- Lower of two plates that clamp the four arms of a quadcopter; also the floor of its camera bay. Datum: frame centre, nose toward −y.
- Arms: 17 mm wide, at 40° either side of the cross axis (x). Each has M3 bolts 38 and 61 mm from the centre, with up to 670 N in a bolt and heads 5.7 mm across below.
- A flat spacer, 56 mm across by 60 mm long, lies between the arms.
- Two nose posts, M3, at (±20, −112).
- Two upright camera plates, 3 mm thick, centred on x = ±13.5, y = −93, with tabs 16.8 mm long. They must be free to close on the camera when its screws are tightened.
- M3 screws of the upper plate at (±15.25, ±15.25) and (±21.5, ±35) must be reached from below with a 2 mm key.
- Outdoors, dry. 2,000 a year.

The plate is a flat clamp full of holes, so it is routed from 3 mm 7075-T6 sheet. Under a bolt head, 670 N on the ring between 3.2 and 5.7 mm is 38 MPa, which this alloy carries easily.

Four lobes follow the arms out to 71 mm, 10 mm past the outer bolts. Between front and rear arms the edge draws in to x = 29, just outside the spacer. The nose is 47 mm wide, which leaves 1.9 mm beside the post holes.

The camera slots are 3.2 × 17 mm, so the tabs have 0.1 mm of play on every side and the plates can close on the camera. Reliefs at the slot ends let square tabs seat despite the round cutter.

The eight access holes are 3.2 mm: a key passes, a screw head doesn't. The plate also has a 12 mm centre hole and, in the nose, a window, a slot and a small hole.

The model, in FreeCAD:

```python
"""Bottom plate. Lower clamp of the arms, and floor of the camera bay."""

import math
import FreeCAD as App
import Part
from FreeCAD import Vector

ARM_ANGLE = 40
ARM_ANGLES = (180 + ARM_ANGLE, -ARM_ANGLE, ARM_ANGLE, 180 - ARM_ANGLE)  # front left, front right, rear right, rear left, seen from the front
M3_HOLE = 3.2
BOTTOM_T = 3
ARM_W = 17
ARM_BOLTS = (38, 61)  # along the arm
CENTRE_HOLE = 12
LOBE_END, LOBE_R, WAIST_X, WAIST_R = 71, 6, 29, 10
STACK_PITCH = 30.5  # standard M3 square of flight stacks
NOSE_POST = (20, -112)
MID_POST = (21.5, 35)
NOSE_W, NOSE_Y, WEB_Y = 47, -116, 41
NOSE_HOLE, NOSE_SLOT_Y, NOSE_WINDOW = (4, -86), -109, (18, 24, -58)
CHEVRON_HALF = 11
CHEVRON_W = 4
CAMERA_Y = -93
CAMERA_W = 20
CAMERA_PLATE_T = 3
CAMERA_SPACER_L = 2
CAMERA_PLATE_X = CAMERA_W / 2 + CAMERA_SPACER_L
TAB_SLOT_L, TAB_R, TAB_PLAY = 17, 1.1, 0.1  # reliefs of TAB_R let the tabs seat in their slots; they have play on all four sides, which also lets the screws clamp the camera


def polar(r, angle):
    return r * math.cos(math.radians(angle)), r * math.sin(math.radians(angle))


def on_arm(along, across, angle):
    """A point in plan, given along and across the arm that points to angle."""
    point = App.Rotation(Vector(0, 0, 1), angle).multVec(Vector(along, across, 0))
    return point.x, point.y


def both_sides(x, y):
    return [(-x, y), (x, y)]


def square(pitch, y=0):
    return [(sx * pitch / 2, y + sy * pitch / 2) for sy in (-1, 1) for sx in (-1, 1)]


ARM_BOLT_PLACES = [polar(r, a) for a in ARM_ANGLES for r in ARM_BOLTS]
STACK_PLACES = square(STACK_PITCH)
NOSE_POSTS = both_sides(*NOSE_POST)
MID_POSTS = both_sides(MID_POST[0], -MID_POST[1]) + both_sides(*MID_POST)


def line(start, end):
    return Part.LineSegment(start, end).toShape()


def arc(start, middle, end):
    return Part.Arc(start, middle, end).toShape()


def outline(corners):
    """A polygon of (x, y, corner radius)."""
    points, arcs = [Vector(x, y, 0) for x, y, _ in corners], []
    for k, (corner, (_, _, radius)) in enumerate(zip(points, corners)):
        back, on = (points[k - 1] - corner).normalize(), (points[(k + 1) % len(points)] - corner).normalize()
        half_angle = back.getAngle(on) / 2
        reach = radius / math.tan(half_angle)
        middle = corner + (back + on).normalize() * (radius / math.sin(half_angle) - radius)
        arcs.append((corner + back * reach, middle, corner + on * reach))
    edges = []
    for k in range(len(arcs)):
        edges += [line(arcs[k - 1][2], arcs[k][0]), arc(*arcs[k])]
    return Part.Face(Part.Wire(edges))


def symmetric(half):
    """The right half's corners, and their mirror images."""
    return half + [(-x, y, r) for x, y, r in reversed(half) if x]


def tab_slots():
    w, h, r = CAMERA_PLATE_T / 2 + TAB_PLAY, TAB_SLOT_L / 2, TAB_R
    slots = []
    for x, y in both_sides(CAMERA_PLATE_X + CAMERA_PLATE_T / 2, CAMERA_Y):
        reliefs = [
            (Vector(x + w, y + h, 0), Vector(x + w + r, y + h - r, 0), Vector(x + w, y + h - 2 * r, 0)),
            (Vector(x + w, y - h + 2 * r, 0), Vector(x + w + r, y - h + r, 0), Vector(x + w, y - h, 0)),
            (Vector(x - w, y - h, 0), Vector(x - w - r, y - h + r, 0), Vector(x - w, y - h + 2 * r, 0)),
            (Vector(x - w, y + h - 2 * r, 0), Vector(x - w - r, y + h - r, 0), Vector(x - w, y + h, 0)),
        ]
        edges = []
        for k in range(len(reliefs)):
            edges += [line(reliefs[k - 1][2], reliefs[k][0]), arc(*reliefs[k])]
        slots.append(Part.Face(Part.Wire(edges)))
    return slots


def nose_slot():
    x, y, r = CHEVRON_HALF - CHEVRON_W / 2, NOSE_SLOT_Y, CHEVRON_W / 2
    return Part.Face(Part.Wire([
        line(Vector(-x, y - r, 0), Vector(x, y - r, 0)),
        arc(Vector(x, y - r, 0), Vector(x + r, y, 0), Vector(x, y + r, 0)),
        line(Vector(x, y + r, 0), Vector(-x, y + r, 0)),
        arc(Vector(-x, y + r, 0), Vector(-x - r, y, 0), Vector(-x, y - r, 0)),
    ]))


def nose_window():
    w, h, y = NOSE_WINDOW
    return outline([(-w / 2, y - h / 2, 4), (w / 2, y - h / 2, 4), (w / 2, y + h / 2, 4), (-w / 2, y + h / 2, 4)])


def clamp_lobes():
    """The right side of both centre plates, from the front arm to the rear one."""
    waist_y = WAIST_X * math.tan(math.radians(ARM_ANGLE)) - ARM_W / 2 / math.cos(math.radians(ARM_ANGLE))
    rear = [(WAIST_X, waist_y, WAIST_R), (*on_arm(LOBE_END, -ARM_W / 2, ARM_ANGLE), LOBE_R), (*on_arm(LOBE_END, ARM_W / 2 - 1, ARM_ANGLE), LOBE_R)]
    return [(x, -y, r) for x, y, r in reversed(rear)] + rear


def hole(diameter, x, y):
    return Part.makeCylinder(diameter / 2, BOTTOM_T, Vector(x, y, 0))


shape = outline(symmetric([(0, NOSE_Y - 3, 80), (NOSE_W / 2, NOSE_Y, 4), (NOSE_W / 2, -WEB_Y + 3, 9), *clamp_lobes(), (NOSE_W / 2, WEB_Y - 3, 20)]))
slots = tab_slots()
up = Vector(0, 0, BOTTOM_T)
cutouts = [face.extrude(up) for face in (*slots, nose_slot(), nose_window())]
cutouts.append(hole(NOSE_HOLE[0], 0, NOSE_HOLE[1]))
cutouts.append(hole(CENTRE_HOLE, 0, 0))
cutouts += [hole(M3_HOLE, x, y) for x, y in ARM_BOLT_PLACES + NOSE_POSTS]
cutouts += [hole(M3_HOLE, x, y) for x, y in STACK_PLACES + MID_POSTS]  # a key reaches the screws under the upper plate
plate = shape.extrude(up).cut(cutouts)

result = plate
Part.show(result)
```
